This is the turning outer half of a robot wheel with its motor inside. z runs outward from the wheel's mounting face; sizes are in mm.

It runs on a 15 × 28 × 7 bearing at z 40.1 to 47.1, whose outer ring turns. It holds a knurled steel magnet ring, 117.08 outside, at z 14.5 to 38.5, and a stuck-on code ring, 79 to 93 across, with its back at z 45.7. Fixed parts inside reach z 43.6 between radius 19.5 and 52. Nearer the middle they stay within z 38.3, but for the axle and the spring washer on it; the axle goes on through the bearing and ends at z 46.8.

The rubber tyre's bore is 129.2 from z 12 to 29.5, then 121.2 to z 47, and stretches by 2.8. Ten 6.35 ribs in its inboard half lie on a 134.4 circle once stretched. A cover closes the wheel at z 12, with a 116.95 spigot 2.2 long and ten M3 screws on a 124.6 circle, midway between the ribs.

Loads are 1.2 kN in a shock, 280 N sideways at the floor and 14 N m. Floors are dusty and sometimes wet. 1,000 a year.

A cup closed on its outer side needs no seal there. At 1,000 a year a gravity die pays, where a solid blank would go mostly to chips. A356 casts well and takes threads. The seats for bearing, magnet ring and spigot are turned in one chucking, so they share an axis.

The magnet ring presses into a 117 mm bore against a shoulder at z = 38.5. The bearing seat is 27.98 mm, tight because the outer ring turns.

Outside, the tyre's inboard half sits on 132 mm and its outboard half drops into a 124 mm well. The 4 mm step and the 5.5 mm outer lip hold it against side loads. Ten flutes, about 2 mm deep, take the torque.

The screw holes end at z = 24, short of the well, which would cut into them. Eight ribs stiffen the floor round the bearing boss. The outer face has 1.2 mm recesses that leave five spokes standing, with 3.5 mm of floor behind them.

The part in build123d (millimetres):

```python
"""Rotor shell."""

import functools
import math
from build123d import *

TRACK = 419
HALF_W = 180
TYRE_MID = TRACK / 2 - HALF_W
SEAT_R, LIP_R, RIM_Z, LIP_Z, FACE_Z, FACE_R = 66, 67.5, 12, 47, 51, 64
BEAD_WELL_R = 62  # the outer half of the bead drops into a well, whose two walls take the side load
KEYS, KEY_D, KEY_R, KEY_END = 10, 6.35, 67.2, 30  # ribs in the bead lie in flutes of the seat and carry the torque
SPOKES, SPOKE_W, SPOKE_FROM, SPOKE_SLOT, SLOT_FROM = 5, 19, 15.5, 9, 23.5
HUB_RING_R, PATTERN_R, PATTERN_DEPTH, PATTERN_DRAFT, EYE_R, EYE_W = 17.5, 57.5, 1.2, 15, 9.5, 2
COVER_SCREWS = 10
COVER_SCREW_R = 62.3
COVER_SCREW_ANGLE = 18
COVER_TAP, COVER_DRILL = 9.5, 12
SMALL_OD = 28
SMALL_W = 7
SMALL_Z = 40.1
BEARING_PRESS = 0.02
FLOOR_Z, LAND_Z, LAND_R, BOSS_R, BOSS_Z, WELL_R = 46.3, 45.7, (39, 47), 17, 39.8, 56.3
SHELL_RIBS, SHELL_RIB_R, RIB_W = 8, 27, 3
FLUX_R = 58.5
FLUX_Z = 14.5
FLUX_L = 24
LOW = (Align.CENTER, Align.CENTER, Align.MIN)
CUT = Mode.SUBTRACT


def outline(points, plane=Plane.XZ):
    """A sketch of straight lines; on its own plane it is a half section (r, z) to revolve."""
    with BuildSketch(plane) as sketch:
        with BuildLine():
            Polyline(*points, close=True)
        make_face()
    return sketch.sketch


def rib(r0, r1, z, high):
    """A cast rib along +x that stands high at r0 and runs out at r1, with drafted flanks."""
    with BuildPart() as part:
        with BuildSketch(Plane.XY.offset(z - math.copysign(1, high))):
            with Locations(((r0 + r1) / 2, 0)):
                Rectangle(r1 - r0, RIB_W + 0.6)
        with BuildSketch(Plane.XY.offset(z + high)):
            with Locations(((r0 + r1 - 3 * abs(high)) / 2, 0)):
                Rectangle(r1 - r0 - 3 * abs(high), RIB_W - 0.4)
        loft()
    return part.part


def shell_floor(land=LAND_Z):
    """The inside of the shell, from the bearing boss to the flux ring's shoulder."""
    return [(BOSS_R + 0.4, FLOOR_Z - 1), (BOSS_R + 1.4, FLOOR_Z), (LAND_R[0] - 1.5, FLOOR_Z), (LAND_R[0], land), (LAND_R[1], land), (LAND_R[1] + 1.5, FLOOR_Z),
            (WELL_R - 2.3, FLOOR_Z), (WELL_R - 0.3, FLOOR_Z - 2), (WELL_R, FLUX_Z + FLUX_L)]


def shell_face():
    """The outside of the shell, from its lip to the middle."""
    return [(LIP_R, LIP_Z), (LIP_R - 0.1, LIP_Z + 1.5), (LIP_R - 1.2, FACE_Z - 0.9), (FACE_R, FACE_Z), (0, FACE_Z)]


def shell_ribs():
    return [Rot(0, 0, k * 360 / SHELL_RIBS) * rib(BOSS_R - 1, SHELL_RIB_R, FLOOR_Z, -1.8) for k in range(SHELL_RIBS)]


@functools.cache
def spoke_pattern():
    """The recesses that leave five hairpin spokes, a hub ring and a rim standing."""
    with BuildSketch(Plane.XY.offset(FACE_Z)) as fields:
        Circle(PATTERN_R)
        Circle(HUB_RING_R, mode=CUT)
        with PolarLocations(SPOKE_FROM + 30, SPOKES):
            SlotOverall(60, SPOKE_W, mode=CUT)
        fillet([v for v in fields.vertices() if math.hypot(v.X, v.Y) > PATTERN_R - 0.1], 5)
        fillet([v for v in fields.vertices() if math.hypot(v.X, v.Y) < HUB_RING_R + 0.1], 0.8)
        with PolarLocations((SLOT_FROM + PATTERN_R + 1) / 2, SPOKES):
            SlotOverall(PATTERN_R + 1 - SLOT_FROM, SPOKE_SLOT)
    with BuildPart() as part:
        for face in fields.sketch.faces():
            extrude(face, -PATTERN_DEPTH, taper=PATTERN_DRAFT)
        revolve(outline([(EYE_R - EYE_W / 2, FACE_Z), (EYE_R - 0.5, FACE_Z - 0.7), (EYE_R + 0.5, FACE_Z - 0.7), (EYE_R + EYE_W / 2, FACE_Z)]), Axis.Z)
    return part.part


def shell_bore():
    """The small bearing's seat, from its mouth to the relief that clears the inner ring."""
    seat, bottom = (SMALL_OD - BEARING_PRESS) / 2, SMALL_Z + SMALL_W
    return [(seat + 0.5, BOSS_Z), (seat, BOSS_Z + 0.5), (seat, bottom), (seat - 2.8, bottom), (seat - 3.4, bottom + 0.4)]


with BuildPart() as part:
    revolve(outline([(0, shell_bore()[-1][1]), *shell_bore()[::-1], (BOSS_R, BOSS_Z), *shell_floor(),
                     (FLUX_R, FLUX_Z + FLUX_L), (FLUX_R, RIM_Z + 0.5), (FLUX_R + 0.5, RIM_Z), (SEAT_R - 0.6, RIM_Z), (SEAT_R, RIM_Z + 1.5),
                     (SEAT_R, TYRE_MID), (BEAD_WELL_R, TYRE_MID), (BEAD_WELL_R, LIP_Z), *shell_face()]), Axis.Z)
    add(shell_ribs())
    add(spoke_pattern(), mode=CUT)
    with Locations((0, 0, RIM_Z)):
        with PolarLocations(COVER_SCREW_R, COVER_SCREWS, COVER_SCREW_ANGLE):
            Cylinder(1.5, COVER_TAP, align=LOW, mode=CUT)  # M3
            Cylinder(1.25, COVER_DRILL, align=LOW, mode=CUT)
        with PolarLocations(KEY_R, KEYS):
            Cylinder(KEY_D / 2, KEY_END - RIM_Z, align=LOW, mode=CUT)

result = part.part
```
